An axle's upper control arm turns on a steel ball held in a barrel. Two of these parts, one from each side, form the ball's seat. Distances are along the barrel from the ball's centre.

- Ball: 43 mm across, with a 24 mm sleeve out of both sides. It turns freely and tilts 12° or more each way.
- Barrel: 52 mm bore.
- Steel washers with a 35.5 mm hole close the barrel 14 mm from the centre and press both seats inwards.
- Grease enters at the middle, where 2 mm must stay open between the two seats.
- The arm pulls across the barrel with up to 11 kN.
- No rattle, no squeak; water and grease on both sides.
- Four an axle, 6,000 a year.

To stay free of rattle, the seat has to press on the ball and go on pressing as it wears. An elastic plastic does that: hard TPU, injection-moulded, which 6,000 a year pays for.

The seat's radius is 21.1 mm, 0.4 under the ball's, so closing the barrel preloads it. It starts 1 mm from the centre, which leaves the 2 mm grease gap, and ends against the washer at 14 mm. Each half takes 5.5 kN on about 420 mm² of projected seat, or 13 MPa.

The mouth is 35.5 mm wide at the washer, so the tilting sleeve does not touch it. The outside tapers by 0.3 mm for release from the mould. Behind the ball the wall would thicken to 8 mm; a ring groove 2 mm wide and 3.5 mm deep evens it out, so that it sinks less as it cools.

CAD program (OpenSCAD, mm):

```openscad
// Socket. Half a seat of hard polyurethane, tight on the ball. The ring groove evens out the wall.

$fn = 192;

BARREL_BORE = 52;
CLIP_Z = 19;
WASHER_BORE = 35.5;
WASHER_T = 5;  // not to dish under the socket's thrust
BALL_D = 43;
GREASE_GAP = 2;
SOCKET_SQUEEZE = 0.4;
SOCKET_GROOVE_R = 22.3;
SOCKET_GROOVE_W = 2;
SOCKET_GROOVE_H = 3.5;

back = CLIP_Z - WASHER_T;
outer = BARREL_BORE / 2;
mouth = WASHER_BORE / 2;
groove_top = SOCKET_GROOVE_W / 2;
groove_floor = groove_top - SOCKET_GROOVE_H / tan(86);
eps = 0.01;

module groove_profile() {
    polygon([
        [SOCKET_GROOVE_R - groove_top, back],
        [SOCKET_GROOVE_R - groove_top, back + eps],
        [SOCKET_GROOVE_R + groove_top, back + eps],
        [SOCKET_GROOVE_R + groove_top, back],
        [SOCKET_GROOVE_R + groove_floor, back - SOCKET_GROOVE_H],
        [SOCKET_GROOVE_R - groove_floor, back - SOCKET_GROOVE_H],
    ]);
}

module socket() {
    rotate_extrude()
        difference() {
            polygon([
                [mouth - 0.4, GREASE_GAP / 2],
                [outer, GREASE_GAP / 2],
                [outer - 0.3, back],
                [mouth, back],
            ]);
            circle(r = BALL_D / 2 - SOCKET_SQUEEZE);
            groove_profile();
        }
}

socket();
```
